You are designing the fork that carries a robot arm's elbow. Put the origin at the middle of the face where it is bolted to the lower half of the upper arm, z towards the elbow, y along the elbow's axis.

The lower half offers a flat face, about 46 mm along y and 24.6 mm wide, with an 8 mm bore and four 2.3 mm holes on a 16.7 mm circle. The elbow axis is at z = 73. A servo horn faces outwards at y = −30.6. It is 24 mm across, takes 2.2 mm tapping screws on a 16.7 mm circle, and its centre screw must stay reachable. At y = +30.6 lies the outer face of a friction disc, 24.6 mm across. Another disc is bolted on from outside with two 2-56 screws, 16.7 mm apart, and turns on the pivot.

The elbow servo and its bracket swing between, within 56 mm of the axis. The horn delivers up to 1.29 N m. Indoors, 2,000 a year.

A strap that runs round the elbow servo reaches both the horn and the pivot. I bend it from 1.52 mm 5052-H32 sheet, laser cut and anodised. It is 24.6 mm wide, as wide as the discs and the mating face.

The legs' inner faces stand 61.2 mm apart, exactly horn to disc. Each side turns through two 45° bends, which leaves a web as long as the neighbour's flat. The web lies 73 mm from the axis, so the servo's 56 mm swing clears it by more than 15 mm.

The pivot turns freely, so the horn's leg brings in the torque and twists the web: 3 × 1,290 / (24.6 × 1.52²) = 68 MPa. The sheet yields in shear at about 110 MPa.

Both legs and the web carry the same pattern, an 8 mm bore with four 2.3 mm holes. On the horn's side the bore gives a screwdriver access to the centre screw; on the far side it clears the pivot. The legs end in half circles round the axis.

The part in CadQuery (millimetres):

```python
"""Upper C bracket."""

import math
import cadquery as cq

UPPER_ARM = 146.1
SHEET, BEND_R = 1.52, 1.6
PLATE = 3  # polycarbonate
STRAP = 24.6  # width of the bracket
PATTERN_D, PATTERN_BORE, PATTERN_HOLE = 16.7, 8, 2.3
SERVO_DOWN, SPLINE_TOP = 37.5, 15.4  # HS-755HB
HORN_WEB = 1.7
HOLDER_ROOM = 2.1
DEPTH, WEB_HALF = UPPER_ARM / 2, 24.5


def horn_face():
    """Height of the horn's outer face above the servo's lugs."""
    return SPLINE_TOP + HORN_WEB


def fork_half():
    """Half the C bracket's outside width: it spans horn, servo, the bracket's wall and the far side's stack."""
    return (horn_face() + SERVO_DOWN + HOLDER_ROOM + PLATE + 3 * SHEET) / 2


def pattern(plane):
    return (
        plane.circle(PATTERN_BORE / 2)
        .polarArray(PATTERN_D / 2, 0, 360, 4)
        .circle(PATTERN_HOLE / 2)
        .extrude(SHEET)
    )


def fork_line(inset=0):
    """Corners (y, z) of the C bracket's section from axis to axis, on its outer face or inset from it."""
    half = fork_half()
    mitre = inset * math.tan(math.radians(22.5))
    side = [(WEB_HALF - mitre, inset), (half - inset, half - WEB_HALF + mitre), (half - inset, DEPTH)]
    return [(-y, z) for y, z in reversed(side)] + side


def fork_block(inset, radius):
    """Solid block within the C bracket's section line, its bends rounded."""
    return (
        cq.Workplane("YZ")
        .polyline(fork_line(inset))
        .close()
        .extrude(STRAP / 2, both=True)
        .edges("|X and (not >Z)")
        .fillet(radius)
    )


half = fork_half()
bracket = fork_block(0, BEND_R + SHEET).cut(fork_block(SHEET, BEND_R))

for offset in (half - SHEET, -half):
    leg = cq.Workplane("XZ", origin=(0, -offset, DEPTH))
    bracket = bracket.union(leg.circle(STRAP / 2).extrude(SHEET))
    bracket = bracket.cut(pattern(cq.Workplane("XZ", origin=(0, -offset, DEPTH))))
bracket = bracket.cut(pattern(cq.Workplane("XY")))

result = bracket
```
